One upright at the robot's front carries half of four shelves (37.5 kg each), the screen head and a camera pod, and hides their cables. Datum: middle of its foot, on the face toward the shelves; y forward, z up.
- Foot: four M8 screws from below at (±88, 13) and (±30, 19). The head uses the same pattern on top, at z 796.
- Shelves: M5 at x ±50 and ±62, z 49 and 69, repeated every 192 mm, four times; one spare set at z 337 and 357.
- Cables enter the shelf face through two 20 mm bushings, x ±12, z 13.
- Pod, on the front: two 3.5 mm screws right through at x ±50, z 721; camera bracket screws, 2.9 mm, at x -10, z 745 and 780; 20 mm bushings at x 16, z 745 and 769.
- Each side edge holds a 10 mm LED strip and a slide-in lens.

Someone may push the head with 200 N, 923 mm above the foot. Room: 230 wide, 45 deep. 1,000 a year; the rear upright shares the section.

Screw seats, lamp grooves and a cable duct all run the full height, so an extrusion in 6063-T6 makes them at once, and two uprights a robot share the die. Sawing and drilling do the rest.

The section is 210 x 38, flat toward the shelves and bowed in front, with 2.5 mm walls. Four ports of 6.8 mm lie on the M8 pattern and are tapped 20 deep at both ends. Behind the shelf screws the wall thickens to 7.5, which gives M5 nine turns without inserts. Two webs tie the faces together.

Each edge has a groove 8 deep: a 12 mm bed for the strip, then a wider chamber that holds a lens by its flanges.

Above the top shelf screws, at z 645, the push gives 200 × 0.278 = 56 N m. Two skins of 189 x 2.5, some 30 mm apart, take it at about 4 MPa. Walls are set by extruding and threads, not by strength.

The part in FreeCAD (millimetres):

```python
"""Front column."""

import math

import FreeCAD as App
import Part
from FreeCAD import Vector

PLATE_Z = 244
PLATE_T = 8
GROMMET_D = 20
CLEAR = {2: 2.4, 3: 3.4, 4: 4.5, 5: 5.5, 6: 6.6, 8: 9}  # ISO 273, medium
PILOT = {2.2: 1.7, 2.9: 2.3, 3.5: 2.8, 3.9: 3.1}  # for tapping screws
COLUMN_W = 210
COLUMN_EDGE = 26
COLUMN_DEEP = 38
COLUMN_R = 2.5
FOOT_Z, COLUMN_TOP = PLATE_Z + PLATE_T, 1048
COLUMN_L = COLUMN_TOP - FOOT_Z
COLUMN_BOW = ((COLUMN_W / 2) ** 2 + (COLUMN_DEEP - COLUMN_EDGE) ** 2) / (2 * (COLUMN_DEEP - COLUMN_EDGE))
COLUMN_WALL, THREAD_PAD = 2.5, 7.5
WEB_PORT, END_PORT, PORT_D, PORT_BOSS_D, PORT_SLIT, PORT_TAP = (30, 19), (88, 13), 6.8, 13, 3.4, 20
MOUTH_W, CHAMBER_W, BED_W, GROOVE_STEP, GROOVE_DEEP = 15, 19, 12, 2, 8
INLET_D, INLET_SPAN, INLET_Z = 20, 24, 265
WALL_HOLE_DEEP, PAD_HOLE_DEEP = 6, 12
SHELF_Z, SHELF_PITCH, SHELVES = 310, 192, 4
LEVELS = [SHELF_Z + k * SHELF_PITCH for k in range(SHELVES)]
HOLE_LEVELS = [*LEVELS, SHELF_Z + 1.5 * SHELF_PITCH]
FIXING_X, SHELF_ROW, REST_ROW = (-62, -50, 50, 62), 11, -9
POD_BOSS_X = 50
POD_BOSS_Z = 973
EYE_SCREWS = ((10, 997), (10, 1032))
EYE_LEAD_X = -16
EYE_LEADS_Z = (1021, 997)
SIDES = (1, -1)


def grid(span, centre=(0, 0)):
    """The two or four corners of a centred hole pattern."""
    return list(dict.fromkeys((centre[0] + i * span[0] / 2, centre[1] + j * span[1] / 2) for j in (-1, 1) for i in SIDES))


def lines(*points):
    return Part.makePolygon([Vector(x, y, 0) for x, y in points]).Edges


def arc(*points):
    return [Part.Arc(*[Vector(x, y, 0) for x, y in points]).toShape()]


def bar_of(edges, corner):
    """A closed profile as a bar of the column's length, with all its long edges rounded."""
    bar = Part.Face(Part.Wire(edges)).extrude(Vector(0, 0, COLUMN_L))
    return bar.makeFillet(corner, [e for e in bar.Edges if e.BoundBox.ZLength > COLUMN_L / 2])


def bow_y(x, grow=0):
    return COLUMN_DEEP - COLUMN_BOW + math.sqrt((COLUMN_BOW + grow) ** 2 - x ** 2)


def column_outline():
    """A column without its grooves: flat toward the shelves at y = 0, bowed outside."""
    x = COLUMN_W / 2
    edges = lines((-x, COLUMN_EDGE), (-x, 0), (x, 0), (x, COLUMN_EDGE))
    edges += arc((x, COLUMN_EDGE), (0, COLUMN_DEEP), (-x, COLUMN_EDGE))
    return bar_of(edges, COLUMN_R)


PORTS = [(side * x, y) for x, y in (END_PORT, WEB_PORT) for side in SIDES]
PORT_WAYS = (-1, 1, 1, -1)


def column_voids():
    back = COLUMN_W / 2 - GROOVE_DEEP - COLUMN_WALL
    boss_r = PORT_BOSS_D / 2
    web_x, web_y = WEB_PORT
    end_x, end_y = END_PORT
    inner, outer = web_x - COLUMN_WALL / 2, web_x + COLUMN_WALL / 2
    rise = math.sqrt(boss_r ** 2 - (COLUMN_WALL / 2) ** 2)

    # between the webs
    top = bow_y(inner, -COLUMN_WALL)
    edges = lines((-inner, web_y - rise), (-inner, COLUMN_WALL), (inner, COLUMN_WALL), (inner, web_y - rise))
    edges += arc((inner, web_y - rise), (web_x - boss_r, web_y), (inner, web_y + rise))
    edges += lines((inner, web_y + rise), (inner, top))
    edges += arc((inner, top), (0, bow_y(0, -COLUMN_WALL)), (-inner, top))
    edges += lines((-inner, top), (-inner, web_y + rise))
    edges += arc((-inner, web_y + rise), (boss_r - web_x, web_y), (-inner, web_y - rise))
    middle = bar_of(edges, 0.3)

    # from a web to the groove
    pad_x = sum(FIXING_X[2:]) / 2  # pads for the shelf screws
    pad_foot = 16 - COLUMN_WALL / math.tan(math.radians(55))
    pad_top = 16 - THREAD_PAD / math.tan(math.radians(55))
    neck = 6 / 2
    neck_x = end_x + math.sqrt(boss_r ** 2 - neck ** 2)
    back_top, web_top = bow_y(back, -COLUMN_WALL), bow_y(outer, -COLUMN_WALL)
    mid_x = (outer + back) / 2
    edges = lines(
        (outer, web_y - rise),
        (outer, COLUMN_WALL),
        (pad_x - pad_foot, COLUMN_WALL),
        (pad_x - pad_top, THREAD_PAD),
        (pad_x + pad_top, THREAD_PAD),
        (pad_x + pad_foot, COLUMN_WALL),
        (back, COLUMN_WALL),
        (back, end_y - neck),
        (neck_x, end_y - neck),
    )
    edges += arc((neck_x, end_y - neck), (end_x - boss_r, end_y), (neck_x, end_y + neck))
    edges += lines((neck_x, end_y + neck), (back, end_y + neck), (back, back_top))
    edges += arc((back, back_top), (mid_x, bow_y(mid_x, -COLUMN_WALL)), (outer, web_top))
    edges += lines((outer, web_top), (outer, web_y + rise))
    edges += arc((outer, web_y + rise), (web_x + boss_r, web_y), (outer, web_y - rise))
    side = bar_of(edges, 0.3)
    return [middle, side, side.mirror(Vector(0, 0, 0), Vector(1, 0, 0))]


def port_bores(d, length, z=0):
    """Bores along the ports, their seams turned to the slits."""
    return [
        Part.makeCylinder(d / 2, length, Vector(x, y, z)).rotated(Vector(x, y, z), Vector(0, 0, 1), 0 if way > 0 else 180)
        for (x, y), way in zip(PORTS, PORT_WAYS)
    ]


def port_slits():
    wide = PORT_BOSS_D / 2
    return [
        Part.makeBox(wide, PORT_SLIT, COLUMN_L, Vector(x + way * PORT_BOSS_D / 3 - wide / 2, y - PORT_SLIT / 2, 0))
        for (x, y), way in zip(PORTS, PORT_WAYS)
    ]


def grooves():
    boxes = []
    for side in SIDES:
        for x, wide, high in (
            (COLUMN_W / 2, 2 * GROOVE_DEEP, BED_W),
            (COLUMN_W / 2, 2 * GROOVE_STEP, MOUTH_W),
            ((COLUMN_W - 3 * GROOVE_STEP) / 2, GROOVE_STEP, CHAMBER_W),
        ):
            corner = Vector(side * x - wide / 2, COLUMN_EDGE / 2 - high / 2, 0)
            boxes.append(Part.makeBox(wide, high, COLUMN_L, corner))
    return boxes


SHELF_HOLES = [(x, z + row - FOOT_Z) for z in HOLE_LEVELS for row in (SHELF_ROW, REST_ROW) for x in FIXING_X]
INLETS = grid((INLET_SPAN, 0), (0, INLET_Z - FOOT_Z))
POD_HOLES = grid((2 * POD_BOSS_X, 0), (0, POD_BOSS_Z - FOOT_Z))
EYE_PILOTS = [(-x, z - FOOT_Z) for x, z in EYE_SCREWS]
EYE_HOLES = [(-EYE_LEAD_X, z - FOOT_Z) for z in EYE_LEADS_Z]


def inner_holes(d, points, deep):
    """Holes from the flat face."""
    return [Part.makeCylinder(d / 2, deep, Vector(x, 0, z), Vector(0, 1, 0)) for x, z in points]


def outer_holes(d, points, deep):
    """Holes from the bowed face."""
    return [Part.makeCylinder(d / 2, deep, Vector(x, COLUMN_DEEP, z), Vector(0, -1, 0)) for x, z in points]


def column():
    bar = column_outline().cut(column_voids())
    bar = bar.cut(port_bores(PORT_D, COLUMN_L) + port_slits())
    bar = bar.cut(grooves())
    bar = bar.cut(port_bores(8, PORT_TAP))  # M8
    bar = bar.cut(inner_holes(5, SHELF_HOLES, PAD_HOLE_DEEP))  # M5
    return bar.cut(inner_holes(INLET_D, INLETS, WALL_HOLE_DEEP))


bar = column()
bar = bar.cut(port_bores(8, PORT_TAP, COLUMN_L - PORT_TAP))  # M8 for the head
bar = bar.cut(outer_holes(CLEAR[4], POD_HOLES, COLUMN_DEEP))
bar = bar.cut(outer_holes(PILOT[2.9], EYE_PILOTS, WALL_HOLE_DEEP))
bar = bar.cut(outer_holes(GROMMET_D, EYE_HOLES, WALL_HOLE_DEEP))

result = bar
Part.show(result)
```
